- Job: upper wall of a sealed vacuum capacitor. It also carries the current from the upper terminal. One per capacitor, 2,000 a year.
- Datum: top of a copper foil ring, 75.6 inside and 85.4 outside, on an alumina insulator. The housing's lower edge stands on it, vacuum-tight all round.
- Terminal ring, 67 outside and 53 inside, with 0.7 chamfers at its foot, which is thus 65.6 across: sits centred on the housing's top face, 64 above the datum.
- Backing plate, 63 across: enters from below and lies under that top. Its 27 mm spigot comes up through the middle.
- Pump tube, 6.35 across: passes through the top, 20.5 from the axis.
- Loads: 1 bar from outside; 50 A rms at 13.56 MHz.
- Heat: joined near 800 °C, baked near 400 °C, surface below 110 °C in service.
- Limits: 95 across, 0.25 kg. Part of a €60,000 tool budget is open to it.

The brief asks for a light, tight, well-conducting can that survives a brazing furnace. I draw it from 1.21 oxygen-free copper sheet, then pierce the top. A solid bar 80 across would start at about 3 kg for a part of 0.2 kg, and 2,000 a year can carry press tools.

- **Mouth:** the wall is 75 across, so a straight edge would fall inside the foil's 75.6 bore. The mouth therefore flares to 79.4 outside and 76.7 inside, and its whole edge lands on foil.
- **Thin wall:** cooling from the braze, copper shrinks about 78 × 10e-6 × 780 = 0.6 mm more across than alumina. A thin, soft edge can give. Air pressure puts only 0.101 × 37.5 / 1.21 = 3 MPa in the wall.
- **Top:** it is sunk 1.5 below a rolled rim, which makes a recess for the terminal ring. The furnace leaves it soft, so it relies on the backing plate for stiffness.
- **Holes:** 27.1 for the spigot and 6.4 for the tube, close enough for braze.

The part in CadQuery (millimetres):

```python
"""Upper housing."""

from math import asin, cos, degrees, radians, sin

import cadquery as cq

CAN_D = 75
UPPER_H = 65.5
CAN_T = 1.21  # 18 gauge
FLARE_R, FLARE_H = 24, 10
RIM_R, FLOOR_R, RIM_ANGLE = 2, 1, 60
FLOOR_SINK = (RIM_R + FLOOR_R) * (1 - cos(radians(RIM_ANGLE)))
BRAZE_PLAY = 0.1  # on the diameter of a brazed spigot
TUBE_AT = 20.5
TUBE_SEAT_D = 6.4
TOP_SPIGOT_D = 27


def on_arc(centre, radius, angle):
    """The point of an arc at an angle in degrees."""
    return (
        centre[0] + radius * cos(radians(angle)),
        centre[1] + radius * sin(radians(angle)),
    )


def can(height, inset=0):
    """The room inside a housing's face, inset from the outside."""
    sweep_angle = degrees(asin(FLARE_H / (FLARE_R + inset)))
    flare = (CAN_D / 2 + FLARE_R, FLARE_H)
    rim = (CAN_D / 2 - RIM_R, height - RIM_R)
    blend = on_arc(rim, RIM_R + FLOOR_R, 90 + RIM_ANGLE)
    return (
        cq.Workplane("XZ")
        .lineTo(*on_arc(flare, FLARE_R + inset, 180 + sweep_angle))
        .threePointArc(
            on_arc(flare, FLARE_R + inset, 180 + sweep_angle / 2),
            (CAN_D / 2 - inset, FLARE_H),
        )
        .lineTo(CAN_D / 2 - inset, height - RIM_R)
        .threePointArc(
            on_arc(rim, RIM_R - inset, (90 + RIM_ANGLE) / 2),
            on_arc(rim, RIM_R - inset, 90 + RIM_ANGLE),
        )
        .threePointArc(
            on_arc(blend, FLOOR_R + inset, 270 + RIM_ANGLE / 2),
            on_arc(blend, FLOOR_R + inset, 270),
        )
        .lineTo(0, height - FLOOR_SINK - inset)
        .close()
        .revolve(360, (0, 0, 0), (0, 1, 0))
    )


spigot_hole = cq.Workplane("XY").circle((TOP_SPIGOT_D + BRAZE_PLAY) / 2).extrude(UPPER_H)
tube_hole = cq.Workplane("XY").center(TUBE_AT, 0).circle(TUBE_SEAT_D / 2).extrude(UPPER_H)

result = can(UPPER_H).cut(can(UPPER_H, CAN_T)).cut(spigot_hole).cut(tube_hole)
```
